Please design the top of a drone motor's rotor. It links a steel ring with magnets to the shaft and carries the propeller. Datum: the plane of the ring's upper end, on the axis, z up.

The ring has a 30.7 mm bore and is 33 mm outside; it hangs below z 0 and is bonded on. Inside it go fourteen magnets, evenly spaced. Each covers 19°, lies between radii 14.3 and 15.3 mm, and has its upper end at z -1.8. They need locating while the adhesive cures.

The shaft comes from below, 5.23 mm across, with a 6 mm collar that stops at z 0.6. The propeller's 13 mm hub sits at z 4.7, clamped by a nut. The fixed coils reach z -0.4 and run hot.

Peak torque is 0.35 N m, lift 24 N, speed 22,000 rpm. Keep the rotor light. 20,000 a year.

Speed and low mass point to aluminium 7075-T6, turned so that bore, seat and ring spigot share one axis, then milled for the openings.

The spigot is 30.66 mm across, which leaves 0.04 mm on the diameter for adhesive. Its last 1.5 mm is cut into fourteen teeth with 19.3° pockets between them. Each magnet slides up into its pocket and stops at z -1.8, so no jig is needed.

Underneath, a 29 mm recess goes up to z 0.6. It clears the coils by 1 mm and gives the shaft's collar its stop. The 5.2 mm bore is a 0.03 mm press on the shaft. An 11 mm seat carries the propeller.

Six vents let air reach the coils. They leave three spokes 1.3 mm wide and three of 2.2 mm that flare into the rim. The wide ones are at least (2.2 / 1.3)³ = 4.8 times as stiff as the thin ones, so they take nearly all the torque: at its peak about 0.35 / 0.0145 / 3 = 8 N each at the outer end. Over the 8.2 mm to the hub, that bends a root 2.2 mm wide and 2.46 mm thick to about 33 MPa, far below the alloy's yield of about 500 MPa.

The model, in CadQuery:

```python
"""Bell cap. z = 0 is the face that the flux ring stops on."""

import math
import cadquery as cq

STATOR_D = 28
POLES = 14
MAGNET_ARC = 19
BELL_D, RING_Z, RING_H = 33, 5.6, 10
RING_BORE = 30.7  # its wall carries the magnets' flux under 1.7 T
CAP_Z, CAP_LIP, CAP_RECESS_D, CAP_FLOOR, CAP_RIM, CAP_CROWN = RING_Z + RING_H, 1.8, 29, 0.6, 1.6, 3.2
COMB_H, POCKET_ARC = 1.5, MAGNET_ARC + 0.3  # the spigot ends in teeth that space the magnets
SEAT_D = 11
SEAT_Z = 20.3
BOND_GAP = 0.04
CAP_BORE, VENT_FROM, VENT_TO, THIN_SPOKE, WIDE_SPOKE = 5.2, 6.3, 14.5, 1.3, 2.2


def both_halves(half):
    return [*half, *[(p[0], -p[1], *p[2:]) for p in reversed(half) if p[1]]]


def polar(r, angle):
    return r * math.cos(math.radians(angle)), r * math.sin(math.radians(angle))


def turned(points):
    """The half section (radius, height) of a round piece."""
    return cq.Workplane("XZ").polyline(points).close()


def around(tool, count):
    """Copies of a tool, turned about the z axis."""
    shape = tool.val()
    return cq.Workplane("XY").polarArray(0, 0, 360, count).eachpoint(lambda loc: shape.moved(loc))


CAP_OUTSIDE = [(BELL_D / 2, 0), (BELL_D / 2, CAP_RIM - 0.4), (BELL_D / 2 - 0.4, CAP_RIM), (VENT_TO, CAP_RIM), (SEAT_D / 2, CAP_CROWN), (SEAT_D / 2, SEAT_Z - CAP_Z)]
SPIGOT_R = (RING_BORE - BOND_GAP) / 2
SPIGOT_H = CAP_LIP + COMB_H
CAP_SPIGOT = [(SPIGOT_R - 0.2, -SPIGOT_H), (SPIGOT_R, -SPIGOT_H + 0.4), (SPIGOT_R, 0)]


def cap_vents():
    """Six vents between three thin spokes and three that flare into the rim."""
    def beside(spoke, r, off):
        return polar(r, spoke + math.degrees(math.asin(off / r)))
    outline = (
        cq.Workplane("XY")
        .moveTo(*beside(0, VENT_TO, 3.2))
        .threePointArc(polar(VENT_TO, 35), beside(60, VENT_TO, -THIN_SPOKE / 2))
        .lineTo(*beside(60, VENT_FROM, -THIN_SPOKE / 2))
        .lineTo(*beside(0, VENT_FROM, WIDE_SPOKE / 2))
        .lineTo(*beside(0, VENT_TO - 3.5, WIDE_SPOKE / 2))
        .close()
        .val()
    )
    outline = outline.fillet2D(1.25, outline.Vertices())
    pair = cq.Workplane("XY").add([outline, outline.mirror("XZ")]).toPending().extrude(CAP_CROWN + 1)
    return around(pair, 3)


bore = CAP_BORE / 2
cap = turned([*CAP_SPIGOT, *CAP_OUTSIDE, (bore, SEAT_Z - CAP_Z), (bore, -SPIGOT_H)]).revolve(360, (0, 0, 0), (0, 1, 0))
pocket = (
    cq.Workplane("XY", origin=(0, 0, -CAP_LIP))
    .polyline(both_halves([polar(BELL_D / 2, POCKET_ARC / 2), polar(STATOR_D / 2, POCKET_ARC / 2)]))
    .close()
    .extrude(-COMB_H)
)
recess = cq.Workplane("XY", origin=(0, 0, CAP_FLOOR)).circle(CAP_RECESS_D / 2).extrude(-(CAP_FLOOR + SPIGOT_H))
cap = cap.cut(around(pocket, POLES)).cut(cap_vents()).cut(recess, clean=False)

result = cap
```
